Please design the piece that guides and seals the 15.86 mm chromed rod of an air cylinder where it leaves the head. The datum is the head's front face.

Behind it, the head has a recess 35 mm wide and 3.3 mm deep, then a 30.16 mm bore that is free for 16 mm from the datum. In front, a flange 9.5 mm thick with a 28.575 mm bore closes the recess; it must clamp the head, not this piece. Beyond the flange, this piece locates the cylinder in a machine frame: 28.50 to 28.55 mm across, at least 5 mm long. It must end within 16.9 mm of the datum, where the drawn-in rod gets thinner.

Stock seals: U-cup and snap-in wiper, both 5/8 x 7/8 in, the cup 1/8 in high and the wiper's heel 2.5 mm; O-ring 26.7 x 1.78 mm. Pressure behind is 13.8 bar, with dust and chips in front. Quantity: 2,000 a year.

Phosphor bronze runs well on chrome, so one turned piece can be bearing, seal carrier and pilot.

A collar 34.5 mm wide and 3.2 mm thick sits in the recess with 0.1 mm to spare, and the flange traps it without squeezing it. Behind it a 30.11 mm body reaches 12.7 mm into the head. In front the 28.53 mm pilot ends 15.9 mm from the datum, so it stands 6.35 mm into the frame and stays 1 mm short of the rod's thinner part.

The U-cup's groove lies near the inner end, towards the pressure, and the wiper's at the nose. Both have 22.2 mm floors. Between them about 18 mm of 15.9 mm bore carries the rod. The O-ring's groove has a 27.46 mm floor, which squeezes the cord by 24% and leaves 2.6 mm of bronze over the U-cup's groove.

Body, bearing and seal grooves are cut in one chucking; pilot and wiper groove follow in a collet.

The model, in FreeCAD:

```python
"""Gland. Its inner end lies on z = 0, and the datum, the head's front face, at z = 12.7; +z points out of the head."""

import math
import FreeCAD as App
import Part
from FreeCAD import Vector

INCH = 25.4
EDGE = 0.4  # edge break
RIM = 0.15  # edge break on the seal grooves
PLAY = 0.05  # on the diameter, between the body and the head's bore
RING_GROOVE_W = 2.4
RING_ROOM = 1.35  # squeezes the cord by 24%
CUP = INCH / 8  # width and height of a U-cup's section
CUP_GROOVE_W = 3.6
WIPER_GROOVE_W = 2.65
HEAD_BORE = 19 / 16 * INCH
ROD_SIZE = 0.625 * INCH
ROD_BORE = 15.9  # carries the rod
GLAND_D = HEAD_BORE - PLAY
GLAND_BODY_L = 9.5
COLLAR_D = 34.5
COLLAR_T = 3.2
PILOT_D = 28.53
PILOT_Z = GLAND_BODY_L + COLLAR_T
GLAND_L = PILOT_Z + 0.625 * INCH
GLAND_GROOVE_D = HEAD_BORE - 2 * RING_ROOM
GLAND_GROOVE_Z = 4
SEAL_GROOVE_D = ROD_SIZE + 2 * CUP
SEAL_GROOVE_Z = 2
NOSE_BORE = 19.5
NOSE_L = 1.6
WIPER_GROOVE_Z = GLAND_L - NOSE_L - WIPER_GROOVE_W


def half_section(*points):
    """A profile to revolve about z, from (diameter, z) corners."""
    corners = [Vector(d / 2, 0, z) for d, z in points]
    return Part.Face(Part.makePolygon(corners + corners[:1]))


def seal_groove(floor_d, mouth_d, z, width):
    """A groove with both rims broken, so that they don't nick the seal on its way in."""
    under = mouth_d + math.copysign(2 * RIM, floor_d - mouth_d)
    section = half_section(
        (floor_d, z), (under, z), (mouth_d, z - RIM), (mouth_d, z + width + RIM), (under, z + width), (floor_d, z + width))
    return section.revolve(Vector(0, 0, 0), Vector(0, 0, 1), 360)


body = Part.makeCylinder(GLAND_D / 2, GLAND_BODY_L)
collar = Part.makeCylinder(COLLAR_D / 2, COLLAR_T, Vector(0, 0, GLAND_BODY_L))
pilot = Part.makeCylinder(PILOT_D / 2, GLAND_L - PILOT_Z, Vector(0, 0, PILOT_Z))
gland = body.fuse(collar).fuse(pilot)
gland = gland.cut(Part.makeCylinder(ROD_BORE / 2, GLAND_L))
gland = gland.cut(Part.makeCylinder(NOSE_BORE / 2, NOSE_L, Vector(0, 0, GLAND_L - NOSE_L)))
gland = gland.removeSplitter()

# both ends, inside and out, then the collar
circles = [e for e in gland.Edges if isinstance(e.Curve, Part.Circle)]
ends = [e for e in circles if min(abs(e.Curve.Center.z), abs(e.Curve.Center.z - GLAND_L)) < 1e-6]
collar_rims = [e for e in circles if abs(e.Curve.Radius - COLLAR_D / 2) < 1e-6]
gland = gland.makeChamfer(EDGE, ends + collar_rims)

gland = gland.cut(seal_groove(GLAND_GROOVE_D, GLAND_D, GLAND_GROOVE_Z, RING_GROOVE_W))
gland = gland.cut(seal_groove(SEAL_GROOVE_D, ROD_BORE, SEAL_GROOVE_Z, CUP_GROOVE_W))
gland = gland.cut(seal_groove(SEAL_GROOVE_D, ROD_BORE, WIPER_GROOVE_Z, WIPER_GROOVE_W))

result = gland.removeSplitter()
Part.show(result)
```
